This case ties the ends of two syringe drives together on a benchtop pump. In mm: x from front edge, y from centreline, z from bench; brackets are offsets, which on the two sloping faces run to the user's right (-y) and up the slope.
- Rim z15, deck z91; mass at most 3 kg.
- Drives x146, x266: M5 screws from below (±15,-99), (±22,84); 254 N spreads them 46 above deck.
- Each: 6 mm belt drops from pulley Ø28, y107.2, z104; motor mount M4 (±26.5,70), z79; clamp post Ø6 (-29.5,-99) to z68.5.
- Limit unit x190.5: M2.5 y±100.2, ±105.6; moving Ø2 flag, O-ring 5x1, y-87.5; switch plates M3 (-9/12,-94.5), (-12/9,-80.5), z83.
- Keypad x38.9, z36.9, 5° slope: overlay 200x56, board 194x50x2.2, plug (30,16).
- Display x87.8, z65.5, 65° slope: window 172x38x1.5, digits 52x16 (29.5,0), lamps Ø3 (-77/64.5,0/±4.6/±9.2), (-33.5/-9,±3.3), studs M3 (-38/76,±13).
- Base 304.4x241.4x1.5: M4 x10/301, y±114; rear panel 112 wide, y-18, face x306.5, to z75, connectors y-62 to 25, to z61, M3 y-63/27, z70.
- Drips, ethanol wiping; 500 yearly.

Pumping spreads each drive's two ends, so the deck between them has to be stiff, and it also needs bosses, wells and two sloping faces. A casting gives all of these in one piece. The metal comes to about 0.65 litres: 1.7 kg in A356, but 4.7 kg in iron, over the limit.

Sand casting suits 500 a year. The walls are 5 mm thick with 1 degree of draft outside, and one core forms the room inside. The deck, recesses and seats are milled afterwards, then the case is painted.

Several details keep drips out:
- Kerbs 3.5 mm high surround the belt openings.
- The clamp wells are 24 mm deep and blind, with 5 mm of metal below.
- The motor bosses are 12 mm deep, so their threads stop 3.8 mm short of the deck's top.
- The flag's seal seat is 0.8 mm deep, which squeezes the 1 mm O-ring by 0.2 mm.

The keypad's pocket is stepped: 2.7 mm deep for the board and 0.5 mm round it, where the overlay is glued down.

The model, in CadQuery:

```python
"""Housing."""

from math import cos, radians, sin, tan
import cadquery as cq


def slope_plane(x, z, slope, up):
    """A plane on a sloping face, centred some way up from the face's lower edge."""
    a = radians(slope)
    return cq.Plane(origin=(x + up * cos(a), 0, z + up * sin(a)), xDir=(0, -1, 0), normal=(-sin(a), 0, cos(a)))


CASE_L, CASE_W, EDGE_R = 311, 248, 2.5
RIM_Z, FRONT_Z, DECK_Z = 15, 33.5, 91
SHELF_X, SHELF_SLOPE, FACE_SLOPE = 76, 5, 65
SHELF_Z = FRONT_Z + SHELF_X * tan(radians(SHELF_SLOPE))
DECK_X = SHELF_X + (DECK_Z - SHELF_Z) / tan(radians(FACE_SLOPE))
DRAFT = 1  # upright walls lean for the sand mould
WALL, INNER_R, ROOT_R, CORNER_POST, OPENING_R = 5, 3, 2, 17, 3.5
SEAT, SPOT_D, SMALL_SPOT_D = 3.5, 10, 6  # deck left under the screw heads, and their spot faces
FOOT_IN = 10
FOOT_TAP = 10
FEET = [(x, s * (CASE_W / 2 - FOOT_IN)) for x in (FOOT_IN, CASE_L - FOOT_IN) for s in (-1, 1)]
BASE_T = 1.5
BASE_R = 6
REBATE = 3
PANEL_X, PANEL_Y, PANEL_W, PANEL_TOP, PANEL_RUNOUT = 306.5, -18, 112, 75, 8  # rear panel, which laps inside the wall
OPENING_W = 100
OPENING_TOP = 65
PANEL_SCREW_Z = (OPENING_TOP + PANEL_TOP) / 2
PANEL_SCREWS = [(PANEL_Y + s * 45, PANEL_SCREW_Z) for s in (-1, 1)]
REAR_X = CASE_L - (PANEL_SCREW_Z - RIM_Z) * tan(radians(DRAFT))
KEYPAD = slope_plane(0, FRONT_Z, SHELF_SLOPE, 39)
KEYPAD_L, KEYPAD_W, OVERLAY_DEEP, RECESS_PLAY, RECESS_R = 200, 56, 0.5, 0.5, 1.5
KEY_BOARD_T = 1
KEY_SPACER_T = 1.2
OVERLAY_LAP = 3
KEY_BOARD, KEYPAD_DEEP = (KEYPAD_L - 2 * OVERLAY_LAP, KEYPAD_W - 2 * OVERLAY_LAP), OVERLAY_DEEP + KEY_SPACER_T + KEY_BOARD_T
KEY_PLUG, KEY_PLUG_WINDOW = (30, 16), (32, 14)
DISPLAY = slope_plane(SHELF_X, SHELF_Z, FACE_SLOPE, 28)
WINDOW_L = 172
WINDOW_W = 38
WINDOW_DEEP = 1.7
DIGITS_X, DIGITS_WINDOW, LAMP_D = 29.5, (52, 16), 3.3
LAMPS = [(x, 4.6 * i) for x in (-77, 64.5) for i in range(-2, 3)] + [(x, y) for x in (-33.5, -9) for y in (-3.3, 3.3)]
DISPLAY_STUDS = [(x, y) for x in (-38, 76) for y in (-13, 13)]
CHANNEL_XS, END_Y = (146, 266), 118
HOLDER_L = 38
HOLDER_Y = HOLDER_L / 2 - END_Y
POST_X = -29.5
HOLDER_BOLT_X = 15
BLOCK_BOLT_X = 22
COVER_L = 42
BLOCK_L = 16
BLOCK_FACE = END_Y - COVER_L
BLOCK_Y, BLOCK_BACK = BLOCK_FACE + BLOCK_L / 2, BLOCK_FACE + BLOCK_L
NIP = 0.2
BEARING_BACK = BLOCK_BACK + NIP
COLLAR_L = 3.5
PULLEY_Y = BEARING_BACK + COLLAR_L
WELL_D, WELL_DEEP, WELL_BOSS_D, WELL_BOSS_H = 7, 24, 15, 29  # each post sinks into a blind well of the deck
BELT_Y = PULLEY_Y + 11.5
BELT_WINDOW = (32, 14)
KERB_H, KERB_T = 3.5, 2  # keeps spills out of the belt's window
KERB = [size + 2 * KERB_T for size in BELT_WINDOW]
BOSS_D, BOSS_X, BOSS_Y, BOSS_H, BOSS_TAP = 13, 26.5, 70, 12, 8.2
LIMIT_X = CHANNEL_XS[0] + 44.5
LIMIT_BLOCK_Y = 83
LIMIT_SCREWS = (17.2, 22.6)
FLAG_IN = 4.5
FLAG_D = 2
FLAG_Y, FLAG_HOLE, SEAL_SEAT, SEAL_DEEP = -LIMIT_BLOCK_Y - FLAG_IN, 4.5, 7.4, 0.8  # seat for an O-ring 5 x 1
PAD, PAD_Y, PAD_H = (32, 33), FLAG_Y - 5, 8  # pad for the limit switches
SWITCH_BUTTON = -1.5
SWITCH_FREE = 5.9
SWITCH_GAP = 0.1
SETTER_PITCH = 21
SETTER_TAP = 5.3
SETTER_SCREWS = [
    (LIMIT_X + t * (s * SETTER_PITCH / 2 - SWITCH_BUTTON), FLAG_Y - t * (FLAG_D / 2 + SWITCH_GAP + SWITCH_FREE))
    for t in (1, -1)
    for s in (-1, 1)
]
LIMIT_BOLTS = [(LIMIT_X, s * (LIMIT_BLOCK_Y + y)) for s in (-1, 1) for y in LIMIT_SCREWS]
DECK_BOLTS = [(c + s * x, y) for c in CHANNEL_XS for x, y in ((HOLDER_BOLT_X, HOLDER_Y), (BLOCK_BOLT_X, BLOCK_Y)) for s in (-1, 1)]
BOSSES = [(c + s * BOSS_X, BOSS_Y) for c in CHANNEL_XS for s in (-1, 1)]
WELLS, BELT_WAYS = [(c + POST_X, HOLDER_Y) for c in CHANNEL_XS], [(c, BELT_Y) for c in CHANNEL_XS]


def rounded(length, width, radius, points=((0, 0),)):
    """A sketch of rectangles with rounded corners."""
    return cq.Sketch().push(points).rect(length, width).reset().vertices().fillet(radius)


def rods(points, z, radius, height, taper=0):
    """Upright round rods that start at the height z."""
    return cq.Workplane("XY", origin=(0, 0, z)).pushPoints(points).circle(radius).extrude(height, taper=taper)


def case_form(inset, radius):
    """The outside of the case or, set in by the wall, the room inside it."""
    base = cq.Workplane("XY", origin=(CASE_L / 2, 0, RIM_Z))
    side = cq.Workplane("XZ").polyline(
        [(0, 0), (CASE_L, 0), (CASE_L, DECK_Z), (DECK_X, DECK_Z), (SHELF_X, SHELF_Z), (0, FRONT_Z)]
    ).close()
    if inset:
        form = base.rect(CASE_L - 2 * inset, CASE_W - 2 * CORNER_POST).extrude(DECK_Z, taper=DRAFT)
        form = form.union(base.rect(CASE_L - 2 * CORNER_POST, CASE_W - 2 * inset).extrude(DECK_Z, taper=DRAFT))
        side = side.offset2D(-inset, "intersection")
    else:
        form = base.rect(CASE_L, CASE_W).extrude(DECK_Z, taper=DRAFT)
    side = side.extrude(CASE_W, both=True)
    side = side.edges("|Y").sort(lambda e: e.Center().x)[2:4].fillet(radius + 1.5)
    form = form.intersect(side)
    form = form.edges().filter(lambda e: abs(e.tangentAt(0.5).z) > 0.99).fillet(radius + 0.5)
    roof = [f for f in form.faces().vals() if f.normalAt().z > 0.1]
    rim = [e for f in roof for e in f.Edges() if sum(e.isSame(other) for g in roof for other in g.Edges()) == 1]
    return form.newObject(rim).fillet(radius)


def case_room(stock=0):
    """The room inside the case, less the posts' wells, and the motors' bosses and the switches' pad with their machining stock."""
    ceiling_z = DECK_Z - WALL
    pad = (
        cq.Workplane("XY", origin=(LIMIT_X, PAD_Y, ceiling_z))
        .placeSketch(rounded(*PAD, INNER_R))
        .extrude(WALL - PAD_H - stock, taper=5 * DRAFT)
    )
    room = (
        case_form(WALL, INNER_R)
        .cut(rods(BOSSES, ceiling_z, BOSS_D / 2, WALL - BOSS_H - stock, 5 * DRAFT))
        .cut(rods(WELLS, ceiling_z, WELL_BOSS_D / 2, WALL - WELL_BOSS_H, 2 * DRAFT))
        .cut(pad)
    )
    ceiling = room.faces(">Z").val()
    return room.newObject([e for root in ceiling.innerWires() for e in root.Edges()]).fillet(ROOT_R)


housing = case_form(0, EDGE_R).cut(case_room())

# rebate for the base
housing = housing.cut(
    cq.Workplane("XY", origin=(CASE_L / 2, 0, RIM_Z))
    .placeSketch(rounded(CASE_L - 2 * REBATE, CASE_W - 2 * REBATE, BASE_R))
    .extrude(BASE_T)
)

# opening and seat for the rear panel
housing = housing.cut(
    cq.Workplane("XY", origin=(CASE_L, PANEL_Y, 0)).box(3 * WALL, OPENING_W, OPENING_TOP, centered=(True, True, False))
)
housing = housing.cut(
    cq.Workplane("XY", origin=(PANEL_X - PANEL_RUNOUT, PANEL_Y, 0))
    .slot2D(PANEL_W + 1 + 2 * PANEL_RUNOUT, 2 * PANEL_RUNOUT, 90)
    .extrude(PANEL_TOP + 0.5)
)
for radius, height, taper in ((1.7, -WALL, 0), (3.5, 1.7 - 3.5, 45), (3.5, WALL, 0)):  # countersunk screws
    housing = housing.cut(
        cq.Workplane("YZ", origin=(REAR_X, 0, 0)).pushPoints(PANEL_SCREWS).circle(radius).extrude(height, taper=taper)
    )

housing = housing.cut(rods(FEET, RIM_Z + BASE_T, 2, FOOT_TAP))
for bolts, radius, spot_d in (
    (DECK_BOLTS, 2.75, SPOT_D),
    (LIMIT_BOLTS[::2], 1.45, SMALL_SPOT_D),  # neighbouring spot faces overlap
    (LIMIT_BOLTS[1::2], 1.45, SMALL_SPOT_D),
):
    housing = housing.cut(rods(bolts, DECK_Z - PAD_H, radius, PAD_H))
    housing = housing.cut(rods(bolts, DECK_Z - PAD_H, spot_d / 2, PAD_H - SEAT))
housing = housing.cut(rods(BOSSES, DECK_Z - BOSS_H, 2, BOSS_TAP))
housing = housing.cut(rods(SETTER_SCREWS, DECK_Z - PAD_H, 1.5, SETTER_TAP))

housing = housing.union(
    cq.Workplane("XY", origin=(0, 0, DECK_Z))
    .placeSketch(rounded(*KERB, OPENING_R + KERB_T, BELT_WAYS))
    .extrude(KERB_H)
)
housing = housing.cut(
    cq.Workplane("XY", origin=(0, 0, DECK_Z + KERB_H))
    .placeSketch(rounded(*BELT_WINDOW, OPENING_R, BELT_WAYS))
    .extrude(-KERB_H - PAD_H)
)
housing = housing.cut(rods(WELLS, DECK_Z, WELL_D / 2, -WELL_DEEP))
housing = housing.cut(rods([(LIMIT_X, FLAG_Y)], DECK_Z, FLAG_HOLE / 2, -PAD_H))
housing = housing.cut(rods([(LIMIT_X, FLAG_Y)], DECK_Z, SEAL_SEAT / 2, -SEAL_DEEP))

for face, length, width, deep in (
    (KEYPAD, KEYPAD_L, KEYPAD_W, OVERLAY_DEEP),
    (KEYPAD, *KEY_BOARD, KEYPAD_DEEP),
    (DISPLAY, WINDOW_L, WINDOW_W, WINDOW_DEEP),
):
    housing = housing.cut(
        cq.Workplane(face)
        .placeSketch(rounded(length + 2 * RECESS_PLAY, width + 2 * RECESS_PLAY, RECESS_R))
        .extrude(-deep)
    )
for face, window, place in ((KEYPAD, KEY_PLUG_WINDOW, KEY_PLUG), (DISPLAY, DIGITS_WINDOW, (DIGITS_X, 0))):
    housing = housing.cut(
        cq.Workplane(face).placeSketch(rounded(*window, OPENING_R, [place])).extrude(-WALL - 1)
    )
for points, radius in ((LAMPS, LAMP_D / 2), (DISPLAY_STUDS, 1.5)):
    housing = housing.cut(cq.Workplane(DISPLAY).pushPoints(points).circle(radius).extrude(-WALL - 1))

result = housing
```
